Hold the brushes and suppression parts of a 24 V, 4.5 A motor. The datum is the end face of the gearbox's neck, which is hollow: a flat-sided round, 30.3 mm across the round and 27.3 mm across the flats. The motor's steel can surrounds it, 35 mm and 32 mm inside.

The 12 mm commutator stands from 1 to 15 mm above the datum. Two carbon brushes, 5 x 5 x 5.5 mm with pigtails, bear on it from opposite sides, across the round, centred 4.6 mm up. Each has a 4.2 mm coil spring that needs 3.8 mm behind the new brush. From 18 mm up, two magnets line the can behind the brushes, from 14 mm radius outward. Also on board: two chokes 4.5 x 7 mm, a capacitor 5 x 2.5 x 5 mm and a thermal protector 3.6 x 15 x 7 mm that opens at 120 °C. No screws fit in here. 10,000 a year.

Sparks, hot copper and a 120 °C cut-out call for a flame-retardant plastic: PA6 with 30% glass, rated V0. One moulding does the whole job.

A 2 mm plate lies on the neck's face, with a 13.5 mm hole round the commutator's end. Two skirts reach 3 mm into the neck, with 0.25 mm of play; its flats stop the plate from turning. The plate is 30.4 mm over its own flats, so the gate's stub clears the can.

Each brush slides in a guide 5.2 mm wide. Lips 1.2 mm thick keep it from lifting, and the gap between them lets the pigtail travel as the brush wears. The guide's end wall backs the spring 15.3 mm from the axis. On that wall a post rises to 0.25 mm below the magnet, which holds the plate down without a screw. The chokes stand over two holes for their leads.

The model, in CadQuery:

```python
"""Brush holder."""

import math
import cadquery as cq

SPIGOT_TO, SPIGOT_WALL, SPIGOT_PLAY = 34, 2.2, 0.15  # as cast
CAN_D = 40
CAN_AF = 37
CAN_T = 2.5
CAN_BLEND = 5
MAGNET_AT = 52
HOLDER_T, HOLDER_HOLE, HOLDER_WALL, HOLDER_SKIRT, HOLDER_LIP, HOLDER_PLAY = 2, 13.5, 1.5, 3, 1.2, 0.25
HOLDER_AF = CAN_AF - 2 * CAN_T - 1.6  # its flats stand back from the can, which leaves room for the gate's vestige
GUIDE_DRAFT, SHUT_OFF = 0.55, 4  # on the brush guides' walls, and where the mould's halves shut on each other
BRUSH_W = 5
BRUSH_PLAY = 0.2
BRUSH_SEAT = 15.3
CHOKE_X = -10
CHOKE_Y = 5


def tan(degrees):
    return math.tan(math.radians(degrees))


def window(x0, x1, y0, y1, z, radius=0.6):
    sketch = cq.Sketch().rect(abs(x1 - x0), abs(y1 - y0))
    if radius:
        sketch = sketch.vertices().fillet(radius).reset()
    return sketch.moved(cq.Location(cq.Vector((x0 + x1) / 2, (y0 + y1) / 2, z)))


def loft(sections):
    return cq.Workplane("XY").placeSketch(*sections).loft()


def can_section(inset, height):
    """The motor's flat-sided round, so far inside the can's skin."""
    flats = cq.Workplane("XY").rect(CAN_AF - 2 * inset, 2 * CAN_D).extrude(height)
    return (
        cq.Workplane("XY")
        .circle(CAN_D / 2 - inset)
        .extrude(height)
        .intersect(flats)
        .edges("|Z")
        .fillet(max(CAN_BLEND - inset, 1))
    )


GUIDE_HALF, GUIDE_TOP, GUIDE_FROM = (BRUSH_W + BRUSH_PLAY) / 2, HOLDER_T + BRUSH_W + BRUSH_PLAY, HOLDER_HOLE / 2 + 0.3
GUIDE_H = GUIDE_TOP + HOLDER_LIP


def lip_edge(z):
    """From the brushes' middle to the lips' inner faces, which lean, and run on down to the edges of the brushes' floor."""
    return GUIDE_HALF - HOLDER_LIP + (z - GUIDE_TOP) * tan(SHUT_OFF)


def guide_mouth(z):
    return GUIDE_FROM + (z - HOLDER_T) * tan(SHUT_OFF)


def spring_seat(z):
    return BRUSH_SEAT + (z - HOLDER_T - BRUSH_W / 2) * tan(GUIDE_DRAFT)


def brush_slots():
    """The slots under the guides' lips, which open into the middle hole."""
    def section(x, y, z, mouth):
        return window(x * lip_edge(z), x * (GUIDE_HALF + (GUIDE_TOP - z) * tan(GUIDE_DRAFT)), y * mouth, y * spring_seat(GUIDE_TOP + HOLDER_T - z), z, 0)

    slots = cq.Workplane("XY").circle(HOLDER_HOLE / 2).extrude(HOLDER_T)
    for x in (1, -1):
        for y in (1, -1):
            slots = slots.union(loft([section(x, y, z, 0) for z in (0, HOLDER_T)]))
            slots = slots.union(loft([section(x, y, z, guide_mouth(z)) for z in (HOLDER_T, GUIDE_TOP)]))
    return slots


skirt, wall, end = CAN_T + SPIGOT_PLAY + SPIGOT_WALL + HOLDER_PLAY, GUIDE_HALF + HOLDER_WALL, BRUSH_SEAT + HOLDER_WALL

holder = can_section(CAN_T + HOLDER_PLAY, HOLDER_T).intersect(
    cq.Workplane("XY").rect(HOLDER_AF, CAN_D).extrude(HOLDER_T)
)

# two skirts centre and clock it in the gearbox's neck
skirts = (
    can_section(skirt, -HOLDER_SKIRT)
    .cut(can_section(skirt + HOLDER_WALL, -HOLDER_SKIRT))
    .cut(cq.Workplane("XY").rect(12, CAN_D).extrude(-HOLDER_SKIRT))
)
holder = holder.union(skirts)

for y in (1, -1):
    leans = [(z, (z - HOLDER_T) * tan(GUIDE_DRAFT)) for z in (HOLDER_T, GUIDE_H)]
    guide = loft([window(lean - wall, wall - lean, y * guide_mouth(z), y * (end - lean), z) for z, lean in leans])
    post = window(-GUIDE_HALF, GUIDE_HALF, y * (BRUSH_SEAT + 0.1), y * (end - 0.1), GUIDE_H, 0.3)  # the magnet holds it down
    post = cq.Workplane("XY").placeSketch(post).extrude(MAGNET_AT - SPIGOT_TO - GUIDE_H - HOLDER_PLAY, taper=GUIDE_DRAFT)
    holder = holder.union(guide).union(post)

holder = holder.cut(brush_slots())
holder = holder.cut(loft([window(-lip_edge(z), lip_edge(z), -spring_seat(z), spring_seat(z), z, 0) for z in (HOLDER_T, GUIDE_H)]))  # the gap between the lips
holder = holder.cut(
    cq.Workplane("XY").pushPoints([(CHOKE_X, CHOKE_Y), (CHOKE_X, -CHOKE_Y)]).circle(2.2 / 2).extrude(HOLDER_T)
)

result = holder
```
